Four of these join a sideboard's solid top to its front and rear rails, out of sight. Positions are from the rail's back face, the underside of the top, and the middle of the place along the rail.

- Rail: 22 thick and 62 high, its upper edge against the top.
- Top: 30 thick, with two pilots of 2.8, 18 deep, 100 to either side of the middle and 15 behind the rail.
- Free length: 180 to either side.
- Nuts on the rail's back reach up to 34 below the top, so stay within 30.
- Load: carriers lift the case by its top, which brings 250 N to each place.
- The top and the rails move together as the wood dries.
- 1200 a year.

A plain block is enough: mahogany, 300 x 30 x 18, crosscut from offcuts. Its long side is glued to the rail, and two 4 x 35 screws go up into the top.

The 18 height keeps it 16 above the nuts. It also leaves 17 of each screw in the top, well short of breaking through 30.

The 250 N acts 15 out from the glued face, which puts 250 x 15 / (300 x 18² / 6) = 0.23 MPa on the glue. That is low for a long-grain joint.

The holes are countersunk underneath and lie on the block's centre line, 50 from its ends, so the screws don't split it. No slots are needed, since the top and the rails move together.

The model, in CadQuery:

```python
"""Cleat, as fitted, z up. The origin is the middle of its underside: 15 behind the rail's back face and 18 below the top."""

import cadquery as cq

CLEAT = (300, 30, 18)
LONG = (4, 35)
CLEAT_SCREWS = (-100, 100)


result = (
    cq.Workplane("XY")
    .box(*CLEAT, centered=(True, True, False))
    .faces("<Z")
    .workplane(origin=(0, 0, 0))
    .pushPoints([(x, 0) for x in CLEAT_SCREWS])
    .cskHole(LONG[0] + 0.5, 2 * LONG[0], 90)
)
```
